- Closes the back of a horizontal steam chamber in a benchtop autoclave.
- It joins a cylindrical shell of 380 mm bore and 3 mm wall. The shell's rear edge is the datum.
- At its centre it carries a G1/4 socket for pressure tests, 22 mm across and 22 mm long, with a plug that adds 7 mm.
- The cabinet's rear panel is 160 mm behind the datum. Socket and plug must fit in front of it.
- Pressure: 2.8 bar at the relief valve, 4.2 bar in the test.
- Saturated steam at up to 134 °C, with spilt culture media at times. Users wipe the inside with detergent or ethanol, so the joint must leave no step.
- Quantity: 600 a year.

Shape decides the thickness here. A flat end, clamped at its rim, would see 0.75 x 0.28 x 190² / 3² = 842 MPa in 3 mm sheet. A hemisphere would be strongest, but it is 193 mm deep and the panel stands at 160 mm.

I use a dished head with a crown radius of 380 mm and a knuckle of 38 mm. It is 87 mm deep outside; with socket and plug it ends about 45 mm short of the panel. The knuckle is the worst place: 1.54 x 0.42 x 380 / (2 x 3) = 41 MPa at test pressure. So the shell's 3 mm is enough, and the butt weld joins equal walls.

A straight skirt of 10 mm keeps that weld off the knuckle. The inside runs on flush from the bore, so the joint has no step to trap dirt.

Spinning 316L over one mandrel suits 600 a year. The central hole is 13.5 mm, just wider than the socket's thread.

The part in CadQuery (millimetres):

```python
"""Rear head."""

from math import asin, cos, radians, sin
import cadquery as cq

BORE = 190
SHELL_T = 3
SHELL_R = BORE + SHELL_T
CROWN, KNUCKLE, SKIRT = 380, 38, 10
PORT = 13.5

KNUCKLE_ANGLE = asin((BORE - KNUCKLE) / (CROWN - KNUCKLE))
HEAD_DEPTH = SKIRT + CROWN - (CROWN - KNUCKLE) * cos(KNUCKLE_ANGLE)
KNUCKLE_MID = (KNUCKLE_ANGLE + radians(90)) / 2


def head_point(angle, t=0):
    """A point of the dished head, t off its inside, where its normal leans so far from the axis."""
    r, z, radius = (0, HEAD_DEPTH - CROWN, CROWN) if angle < KNUCKLE_ANGLE else (BORE - KNUCKLE, SKIRT, KNUCKLE)
    return r + (radius + t) * sin(angle), z + (radius + t) * cos(angle)


head = (
    cq.Workplane("XZ")
    .moveTo(*head_point(0))
    .threePointArc(head_point(KNUCKLE_ANGLE / 2), head_point(KNUCKLE_ANGLE))
    .threePointArc(head_point(KNUCKLE_MID), (BORE, SKIRT))
    .lineTo(BORE, 0)
    .lineTo(SHELL_R, 0)
    .lineTo(SHELL_R, SKIRT)
    .threePointArc(head_point(KNUCKLE_MID, SHELL_T), head_point(KNUCKLE_ANGLE, SHELL_T))
    .threePointArc(head_point(KNUCKLE_ANGLE / 2, SHELL_T), head_point(0, SHELL_T))
    .close()
    .revolve(360, (0, 0, 0), (0, 1, 0))
)

port = cq.Workplane("XY").circle(PORT / 2).extrude(100)

result = head.cut(port)
```
